The forearm of a welding robot is turned by a spur pair, and this is the large wheel. It has a second job: it clamps the inner ring of the forearm's bearing.

Take the ring's rear face as zero and measure backwards. The ring has a 100 mm bore. The spindle through it is 100 mm in diameter up to a shoulder at 20.7, and 75 mm beyond. That shoulder has eight M5 threads on an 88 mm circle.

The pinion has 21 teeth of module 1.5, case-hardened, from 19.5 to 35.5, at 73.5 mm centre distance. Its gearhead has 0.2 mm of play either way in its seat, and a jack screw moves the pinion into mesh before the gearhead is screwed fast. The housing is 124 mm in bore and closes at 37. Peak torque on the wheel is 80 N m, reversing, in grease. Play must be small. 1,500 a year.

A centre distance of 73.5 mm at module 1.5 means 98 teeth in all, so the wheel has 77 and a ratio of 3.67. The peak tooth force is 80 / 0.05775 = 1.4 kN. On a 14 mm face that bends the teeth at about 150 MPa, comfortable for case-hardened 16MnCr5. The blank is turned and drilled, the teeth are hobbed, and the register, the skirt's front face and the tooth flanks are ground after hardening, which can warp the wheel by some hundredths of a millimetre.

A skirt, 110 mm outside, reaches forward 21 mm to the bearing ring. The spindle's shoulder is at 20.7, so a 0.3 mm gap remains and the eight screws load the ring. If the register ran at full size into the web's corner, a grinding wheel would leave a radius there. At a radius of 0.5 mm the spindle's edge can meet it about 0.4 mm from the web, with the skirt still 0.1 mm short of clamping the ring. So the bore has a relief in that corner, 2 mm wide and 0.3 mm deep, turned before hardening.

The web is 8.5 mm thick. Behind it a 98 mm recess, 5.5 deep, sinks the 5 mm screw heads below the wheel's rear face, which stands 2 mm from the housing. Each tooth is thinned by only 0.01 mm to keep play low. That relies on the jack screw: an error of 0.05 mm in the centre distance would alone change the play by 0.04 mm.

The part in build123d (millimetres):

```python
"""Roll gear. z counts backwards from the spindle's front face; the bearing ring's rear face is at z = 41."""

import functools
import math
from collections import namedtuple
from build123d import *

RIGHT = (1, 0, 0)
BACK = (0, 1, 0)
UP = (0, 0, 1)
ORIGIN = (0, 0, 0)
PITCH = {3: 0.5, 4: 0.7, 5: 0.8, 6: 1.0, 8: 1.25, 10: 1.5, 12: 1.75, 16: 2.0}
CLEARANCE = {3: 3.4, 4: 4.5, 5: 5.5, 6: 6.6, 8: 9, 10: 11, 16: 18}
Holes = namedtuple("Holes", "points out d depth tap sink", defaults=(False, None))
Gear = namedtuple("Gear", "module teeth width thin", defaults=(0.03,))  # thin: off each tooth, for backlash
Ring = namedtuple("Ring", "bore d width")


def moved(point, way, by):
    return tuple(p + w * by for p, w in zip(point, way))


def polar(radius, angle):
    return radius * math.cos(math.radians(angle)), radius * math.sin(math.radians(angle))


def spread(at, out, offsets):
    """Points on the face through `at`; offsets count along the two other axes, in their order."""
    u, v = [axis for axis, part in zip((RIGHT, BACK, UP), out) if not part]
    return [moved(moved(at, u, a), v, b) for a, b in offsets]


def circle(at, out, d, count, start=0):
    return spread(at, out, [polar(d / 2, start + 360 * k / count) for k in range(count)])


TIGHT = 0.01
ROLL_GEAR = Gear(1.5, 77, 14, 0.01)
ROLL_SEAT = -167
ROLL_OUTPUT = -208
ROLL_TEETH = -146
ROLL_BEARING, ROLL_FRONT_SEAL, ROLL_REAR_SEAL = Ring(100, 140, 16), Ring(110, 130, 12), Ring(75, 90, 8)  # a crossed roller ring RB 10016
ROLL_GEAR_CIRCLE = 88


def face_at(at, out):
    """The plane through a point that looks along `out`."""
    return Plane(at, x_dir=UP if out[0] and out[1] else BACK if out[0] else RIGHT, z_dir=out)


def outline(points, plane=Plane.XY, inset=0):
    """A sketch through corners (u, v) or (u, v, radius), drawn in by `inset` all round."""
    if sum(a[0] * b[1] - a[1] * b[0] for a, b in zip(points, points[1:] + points[:1])) < 0:
        points = points[::-1]
    with BuildSketch(plane) as sketch:
        Polygon(*[p[:2] for p in points], align=None)
        for u, v, radius in (p for p in points if len(p) == 3 and p[2]):
            fillet(sketch.vertices().sort_by_distance((u, v, 0))[0], radius)
        if inset:
            offset(amount=-inset)
    return sketch.sketch


def discs(points, out, d):
    with BuildSketch(*[face_at(p, out) for p in points]) as sketch:
        Circle(d / 2)
    return sketch.sketch


def turn(profile, at=ORIGIN, out=UP, mode=Mode.ADD):
    """Revolves corners (radius, height) about the axis through `at`."""
    plane = face_at(at, out)
    return revolve(outline(profile, Plane(at, x_dir=plane.x_dir, z_dir=-plane.y_dir)), Axis(at, out), mode=mode)


def drill(*patterns):
    for holes in patterns:
        if holes.sink:
            extrude(discs(holes.points, holes.out, holes.sink[0]), holes.sink[1], mode=Mode.SUBTRACT)
        extrude(discs(holes.points, holes.out, holes.d), -holes.depth, mode=Mode.SUBTRACT)
        if holes.tap:
            extrude(discs(holes.points, holes.out, holes.d - PITCH[holes.d]), -holes.depth - 2 * PITCH[holes.d], mode=Mode.SUBTRACT)


def tooth_angle(gear, r):
    """Half the angle that a 20 degree involute tooth takes at a radius."""
    pitch = gear.module * gear.teeth / 2
    base = pitch * math.cos(math.radians(20))
    at_pitch, here = (math.tan(a) - a for a in (math.acos(min(base / radius, 1)) for radius in (pitch, r)))
    return math.degrees((math.pi / 2 - gear.thin / gear.module) / gear.teeth + at_pitch - here)


def toothed(gear, plane=Plane.XY, over=0):
    """A sketch of involute teeth, one of them on +x, drawn on past their tips by `over`."""
    m, z = gear.module, gear.teeth
    base, root, tip = m * z / 2 * math.cos(math.radians(20)), m * (z / 2 - 1.25), m * (z / 2 + 1) + over
    half_tooth, low = functools.partial(tooth_angle, gear), max(base, root)
    radii = [low + share * (tip - low) for share in (0, 0.1, 0.3, 0.6, 1)]
    with BuildSketch(plane) as sketch:
        with BuildLine():
            edges = []
            for a in (360 * k / z for k in range(z)):
                for way in (-1, 1):
                    edges.append(Edge.make_spline([Vector(polar(r, a + way * half_tooth(r))) for r in radii]))
                    if base > root:
                        edges.append(Edge.make_line(*[polar(r, a + way * half_tooth(r)) for r in (root, base)]))
                edges.append(Edge.make_three_point_arc(*[polar(tip, a + way * half_tooth(tip)) for way in (-1, 0, 1)]))
                edges.append(Edge.make_three_point_arc(*[polar(root, a + 180 / z + way * (180 / z - half_tooth(root))) for way in (-1, 0, 1)]))
            add(edges)
        make_face()
    return sketch.sketch


def steps(start, *lands, edge=0.5):
    """An outer profile through lands (diameter, z of its end), with both ends chamfered."""
    points = []
    for d, end in lands:
        points += [(d / 2, start), (d / 2, end)]
        start = end
    (r0, z0), (r1, z1) = points[0], points[-1]
    return [(r0 - edge, z0), (r0, z0 + abs(edge)), *points[1:-1], (r1, z1 - abs(edge)), (r1 - edge, z1)]


def bores(start, *lands, edge=0.5):
    """An inner profile, with a lead-in at both mouths."""
    return steps(start, *lands, edge=-edge)


def turn_blank(outer, inner=None, **more):
    turn(outer + (inner[::-1] if inner else [(0, outer[-1][1]), (0, outer[0][1])]), **more)


def tip_d(gear):
    return gear.module * (gear.teeth + 2)


def cut_teeth(gear, start):
    plane = Plane.XY.offset(start)
    extrude(discs([plane.origin], UP, tip_d(gear) + 4) - toothed(gear, plane, 0.2), gear.width, mode=Mode.SUBTRACT)


ROLL_RING_TO, ROLL_TEETH_FROM = ROLL_SEAT - ROLL_OUTPUT, ROLL_TEETH - ROLL_OUTPUT
ROLL_WEB = 8.5
ROLL_RELIEF = (2, 0.3)  # width and depth, at the register's end: the grinding wheel runs out in it, and the spindle's edge stays free
ROLL_GEAR_PROFILES = (steps(ROLL_RING_TO, (ROLL_FRONT_SEAL.bore, ROLL_TEETH_FROM), (tip_d(ROLL_GEAR), ROLL_TEETH_FROM + ROLL_GEAR.width)),
                      bores(ROLL_RING_TO, (ROLL_BEARING.bore + TIGHT, ROLL_TEETH_FROM - ROLL_RELIEF[0]), (ROLL_BEARING.bore + TIGHT + 2 * ROLL_RELIEF[1], ROLL_TEETH_FROM), (ROLL_REAR_SEAL.bore + 1, ROLL_TEETH_FROM + ROLL_WEB), (98, ROLL_TEETH_FROM + ROLL_GEAR.width)))
ROLL_GEAR_HOLES = Holes(circle((0, 0, ROLL_TEETH_FROM + ROLL_WEB), UP, ROLL_GEAR_CIRCLE, 8), UP, CLEARANCE[5], ROLL_WEB)

with BuildPart() as wheel:
    turn_blank(*ROLL_GEAR_PROFILES)
    cut_teeth(ROLL_GEAR, ROLL_TEETH_FROM)
    drill(ROLL_GEAR_HOLES)

result = wheel.part
```
